- Joins the rear ends of two chassis side plates and anchors the axles of the rear two of the four small wheels on which a balancing vehicle parks.
- Side plates: 12 mm thick, inner faces 136 mm apart. Datum: the wheels' common axle line.
- Each plate has a 12.2 mm hole on the datum, a 5.5 mm screw hole 16 mm ahead and 18 mm below it, and a 5 mm dowel hole 18 mm ahead and 3 mm above it.
- Each wheel runs on a 42 mm sleeve outside its plate, held by an M12 × 80 screw from outside. The wheel's centre lies 26 mm outside the plate.
- Worst load: the vehicle falls onto its small wheels, 5 kN upward on each.
- It shows from behind and hands touch it. Outdoors, dry. Three a year.

Both axle screws end in this part, so it is a solid bar of 6061, 136 mm long, 56 high and 50 deep. It is sawn to length, then milled and drilled.

In a fall each wheel bends it with 5,000 N × 38 mm = 190 N m. The 39 mm left behind the pockets gives 39 × 56² / 6 = 20,400 mm³, so the stress is about 9 MPa. The size comes from the threads and not from strength. The M12 screw reaches 26 mm into a thread 30 mm deep, and the bar is deep enough to hold screw and dowel ahead of the axle. These two stop it from turning about the axle screws.

Four pockets, 23 × 40 mm and 11 deep, lighten the rear face by about 0.1 kg. They stop 6 mm short of the axle threads. The bar is tumbled, which breaks its edges for the hand.

The part in build123d (millimetres):

```python
"""Rear crosspiece."""

import functools
import math
from build123d import *

PITCH = {3: 0.5, 4: 0.7, 5: 0.8, 6: 1, 8: 1.25, 10: 1.5, 12: 1.75}  # coarse threads, ISO 261
DOWEL_D = 5
DOWEL_DEPTH = 12
DOWEL_TIGHT = DOWEL_D - 0.02
SMALL_Z = 205
SMALL_REAR_Y = -571
SPINE_X = 68
CROSSPIECE_DOWEL = (-553, 208)
CROSSPIECE, CROSSPIECE_POCKET = (50, 56), 11


def chamfered(profile):
    """A turned outline with its chamfers worked in."""
    points = []
    for k, (r, z, *size) in enumerate(profile):
        for near in (profile[k - 1], profile[(k + 1) % len(profile)]) if size else ():
            share = size[0] / math.dist((r, z), near[:2])
            points.append((r + (near[0] - r) * share, z + (near[1] - z) * share))
        points += [] if size else [(r, z)]
    return points


def turned(profile):
    with BuildPart() as blank:
        with BuildSketch(Plane.XZ):
            Polygon(*chamfered(profile), align=None)
        revolve(axis=Axis.Z)
    return blank.part


@functools.cache
def tap(size, depth):
    """A blind tapped hole down from the origin: the thread, and three pitches more of core hole."""
    core, floor = (size - PITCH[size]) / 2, depth + 3 * PITCH[size]
    return turned([(0, 0), (size / 2, 0), (size / 2, -depth), (core, -depth), (core, -floor), (0, -floor - core * math.tan(math.radians(20)))])


@functools.cache
def dowel_hole(diameter):
    """A blind reamed hole down from the origin."""
    return turned([(0, 0), (diameter / 2, 0), (diameter / 2, -DOWEL_DEPTH), (0, -DOWEL_DEPTH - diameter / 2 * math.tan(math.radians(20)))])


def facing(at, way):
    """A place whose z axis points the given way."""
    return Location(Plane(at, z_dir=way))


CROSSPIECE_PIN = (SMALL_REAR_Y + 16, SMALL_Z - 18)


@functools.cache
def make_rear_crosspiece():
    """About the rear axle; z points to the rear."""
    with BuildPart() as bar:
        with Locations((0, -4, -2)):
            Box(2 * SPINE_X, CROSSPIECE[1], CROSSPIECE[0])
        with BuildSketch(Plane.XY.offset(CROSSPIECE[0] / 2 - 2)):
            with Locations((0, -4)):
                with GridLocations(30, 0, 4, 1):
                    RectangleRounded(23, CROSSPIECE[1] - 16, 6)
        extrude(amount=-CROSSPIECE_POCKET, mode=Mode.SUBTRACT)
        for side in (1, -1):
            with Locations(facing((side * SPINE_X, 0, 0), (side, 0, 0))):
                add(tap(12, 30), mode=Mode.SUBTRACT)
            with Locations(facing((side * SPINE_X, CROSSPIECE_PIN[1] - SMALL_Z, SMALL_REAR_Y - CROSSPIECE_PIN[0]), (side, 0, 0))):
                add(tap(5, 11), mode=Mode.SUBTRACT)
            with Locations(facing((side * SPINE_X, CROSSPIECE_DOWEL[1] - SMALL_Z, SMALL_REAR_Y - CROSSPIECE_DOWEL[0]), (side, 0, 0))):
                add(dowel_hole(DOWEL_TIGHT), mode=Mode.SUBTRACT)
    return bar.part


result = make_rear_crosspiece()
```
